- Keeps hair, dust and fingers out of the belt drive on the roller deck of a cleaning robot.
- Datum: outer face of the 3 mm steel side plate, on the roller's axis; x toward the motor, z outward.
- Large pulley at x 0: 55.6 mm over its flanges. Small pulley at x 100.5, moved ±2 mm to tension the belt: 21.2 mm over its flanges. Both end at z 25.5.
- At x 0, a round bearing flange of 54 mm; round the motor's axis, screw heads out to a radius of 25 mm, which move with it.
- The plate has M3 threads at x 40 and x 70, between the belt's two runs.
- A fixed chassis plate stands at z 30, and the deck slides up and down past it.
- Removed only for service. One per robot, 300 a year.

A deep, thin cap with inner posts would need a mould, which 300 a year hardly repays. Printed in PA12 powder it needs no tool and no draft, and the nylon is tough enough for knocks.

The height is a tight sum: pulleys to 25.5 mm, 1 mm of air, and a 2 mm wall make 28.5 mm. That leaves 1.5 mm to the chassis plate.

In plan it is a slot with ends of 64 mm across, centred on both shafts. Inside, 60 mm clears the large pulley by 2.2 mm a side, and the motor's screw heads at either end of the tensioning range.

Two 10 mm posts stand inside the belt's loop and carry the load of two M3 × 30 screws straight to the side plate. Each screw head sits in a 1.5 mm recess, on a seat at z 27, and stands only 0.15 mm proud, so 3 mm of thread reach through the plate.

CAD program (CadQuery, mm):

```python
"""Belt cover."""

import cadquery as cq

CLEAR = {3: 3.4, 4: 4.5, 5: 5.5, 6: 6.6, 8: 9}  # ISO 273 clearance holes
BELT_CENTRES = 100.5
GUARD_D, GUARD_H, GUARD_WALL, GUARD_SEAT, GUARD_SCREWS = 64, 28.5, 2, 27, (40, 70)


def slot(diameter):
    """Outline around both pulleys."""
    return (
        cq.Workplane("XY")
        .moveTo(BELT_CENTRES / 2, 0)
        .slot2D(BELT_CENTRES + diameter, diameter)
    )


screws = [(distance, 0) for distance in GUARD_SCREWS]
pocket = (
    slot(GUARD_D - 2 * GUARD_WALL)
    .pushPoints(screws)
    .circle(10 / 2)
    .extrude(GUARD_H - GUARD_WALL)
)
cover = (
    slot(GUARD_D)
    .extrude(GUARD_H)
    .faces(">Z")
    .edges()
    .fillet(GUARD_WALL)
    .cut(pocket)
    .copyWorkplane(cq.Workplane("XY", origin=(0, 0, GUARD_H)))
    .pushPoints(screws)
    .cboreHole(CLEAR[3], 6.5, GUARD_H - GUARD_SEAT)
)

result = cover
```
